- Fixes a ventilation control panel to a room wall and carries its circuit board.
- Datum: the wall's face, at the panel's centre; y up, z off the wall.
- Wall box: two 3.5 mm screws 60 mm apart on the line y 0. A thin bus cable comes out at y 22.
- Board: 76 × 84 mm, underside at z 6.8, with 3.2 mm holes at (±33, ±37) for 2.9 mm tapping screws.
- Cover: opening 82 × 91 mm inside, its rim at z 4. Its upper and lower walls have catch windows, 8 mm long, z 11.5 to 13.5, with inner faces at about y ±45.4 there.
- The cover comes off by hand, without tools.
- Keys are pressed with a few newtons. Dry room.
- 4,000 a year.

Posts, catches and keyholes in one piece call for injection moulding, and ABS bends enough for the catches. Walls are 2 mm with 1° of draft.

The tray is 81.4 × 90.4 mm and 5 mm high, so it enters the cover by 1 mm with 0.3 mm to spare a side. Four 6.4 mm posts lift the board to z 6.8, which leaves 4.8 mm over the floor for the wall screws' heads.

Keyholes let the base hang on screws already in the wall. A 12 mm hole passes the cable.

Each catch is an arm 1.5 mm thick and 10.3 mm long to the tip of its nose. It bites 0.7 mm into the cover's window, and bending it that far strains the ABS by 1.5%. The noses stand outside the floor's edge, so that the mould can open straight, without slides. For this the floor's edge is cut back to y ±44.95 under each catch. Uncut, it would reach 0.15 mm past the arms' outer faces, and this ledge would trap the steel under the noses. The cut is 8 mm wide, so that the steel can narrow from there to the 6 mm nose.

The noses lie 1.3 mm deep in windows 2 mm high, out of a finger's reach, so a pull on the cover must bend the arms. With square undersides it couldn't. Each underside therefore slopes at 45°, from z 11.4 at the arm to z 12.3 at the tip, where the lead-in starts. Bending an arm 0.7 mm takes 3 × 2300 MPa × 1.69 mm⁴ × 0.7 mm / (10.3 mm)³ = 7.5 N. With friction of 0.4 on the slope, the pull is 7.5 N × 1.4 / 0.6 = 17.5 N. The cover thus comes off by hand, one edge at a time, with fingertips behind its rim, which stands 4 mm off the wall.

CAD program (CadQuery, mm):

```python
"""Panel base."""

import cadquery as cq

BOARD_INSET = 5
PANEL_W = 86
PANEL_H = 95
PANEL_SEAM = 4
WALL, BOARD_Z, WALL_BOX, CABLE_Y = 2, 6.8, 60, 22  # keyholes and cable hole suit a flush wall box with screws 60 apart
PANEL_BOARD = (76, 84)
PANEL_BASE = (PANEL_W - 4.6, PANEL_H - 4.6, PANEL_SEAM + 1, PANEL_BOARD)
CATCH_W = 6
CATCH_Z = 11.6


def board_holes(size):
    return [(sx * (size[0] / 2 - BOARD_INSET), sy * (size[1] / 2 - BOARD_INSET)) for sx in (-1, 1) for sy in (-1, 1)]


def drafted(z, w, h, r, depth, at=((0, 0),), draft=1):
    """A rounded block (round, if r is half of w) that narrows from z over depth."""
    places = cq.Workplane("XY", origin=(0, 0, z)).pushPoints(at)
    if w == h == 2 * r:
        return places.circle(r).extrude(depth, taper=draft)
    outline = cq.Sketch().rect(w, h).vertices().fillet(r)
    return places.placeSketch(outline).extrude(depth, taper=draft)


def case_base(w, h, seam, board):
    seats, y = board_holes(board), h / 2
    body = (
        drafted(seam, w, h, 3.5, -seam)
        .cut(drafted(seam, w - 2 * WALL, h - 2 * WALL, 1.5, WALL - seam))
        .union(drafted(WALL, 6.4, 6.4, 3.2, BOARD_Z - WALL, seats))
        .cut(drafted(BOARD_Z, 2.4, 2.4, 1.2, -BOARD_Z, seats, 0.6))
    )

    # catches, whose sloping undersides let the cover pull off by hand
    body = body.cut(drafted(seam, CATCH_W + 3, 6, 0.5, WALL - seam, [(0, -y), (0, y)]))
    relief = cq.Workplane("XY").pushPoints([(0, -y), (0, y)]).rect(CATCH_W + 2, 0.5).extrude(WALL)  # frees the mould's steel under the noses
    body = body.cut(relief)
    catch = (
        cq.Workplane("YZ")
        .polyline([(y - 1.7, WALL), (y - 0.2, WALL), (y - 0.05, CATCH_Z - 0.2), (y + 0.85, CATCH_Z + 0.7), (y - 0.2, CATCH_Z + 2), (y - 1.5, CATCH_Z + 2)])
        .close()
        .extrude(CATCH_W / 2, both=True)
    )
    body = body.union(catch).union(catch.mirror("XZ"))

    cable = cq.Workplane("XY").center(0, CABLE_Y).circle(12 / 2).extrude(WALL)  # bus cable
    heads = cq.Workplane("XY").pushPoints([(s * WALL_BOX / 2, -6) for s in (-1, 1)]).circle(7 / 2).extrude(WALL)
    slots = cq.Workplane("XY").pushPoints([(s * WALL_BOX / 2, -3) for s in (-1, 1)]).slot2D(6 + 3.6, 3.6, 90).extrude(WALL)
    return body.cut(cable).cut(heads).cut(slots)


result = case_base(*PANEL_BASE)
```
